Each side of a robot's wrist has a room with a toothed belt, closed by a cast cover. This seal keeps dust out of it.

- The room's edge: a half circle of radius 56 about the origin, straight sides running back to 243 mm, corners of radius 12
- The cover has a rebate 1.35 deep, which reaches 3 mm to each side of that edge
- The cover's rim meets the fork metal to metal, so the rebate's depth is all the height left when closed
- Five M4 cover screws stand outside the edge; the nearest are 5.5 from it
- The faces are milled aluminium, painted round the seats
- Only five screws press the cover, so the seal must close with little force
- It stays on the cover when a fitter takes that off
- Dust, no standing water or oil; 600 a year

Little closing force and no liquid point to soft closed-cell foam. Solid rubber would push the cover up between its five screws. I take 2 mm sheet: the 1.35 mm rebate squeezes it by a third, and the metal contact stops it from being crushed further.

The ring follows the room's edge. It reaches 2.8 mm outside and 2.5 mm inside, a strip 5.3 mm wide that drops into the rebate with 0.2 mm to spare at its outer side. It stays inside the cover screws, so it needs no holes. Only the outer 2.8 mm bears on the fork, which is enough against dust but not against a jet.

A self-adhesive back holds it to the cover. One stroke of a steel-rule die cuts both outlines, a cheap tool for 600 pieces a year.

CAD program (CadQuery, mm):

```python
"""Cover gasket."""

import cadquery as cq

BELT_ROOM_BACK = -243
BELT_ROOM_R = 56
BELT_ROOM_CORNER = 12
GASKET = 2
REBATE_REACH = 3
GASKET_EDGES = (REBATE_REACH - 0.2, 0.5 - REBATE_REACH)  # from the belt room's edge


def fork_outline(back, radius, corner, height):
    """Round about the origin, square with round corners at the back."""
    return (
        cq.Workplane("XY")
        .moveTo(0, radius)
        .lineTo(back, radius)
        .lineTo(back, -radius)
        .lineTo(0, -radius)
        .threePointArc((radius, 0), (0, radius))
        .close()
        .extrude(height)
        .edges("|Z")
        .edges("<X")
        .fillet(corner)
    )


def belt_room(height, by=0):
    """The outline of the room under a side cover, or one so far outside it."""
    return fork_outline(
        BELT_ROOM_BACK - by, BELT_ROOM_R + by, BELT_ROOM_CORNER + by, height
    )


result = belt_room(GASKET, GASKET_EDGES[0]).cut(belt_room(GASKET, GASKET_EDGES[1]))
```
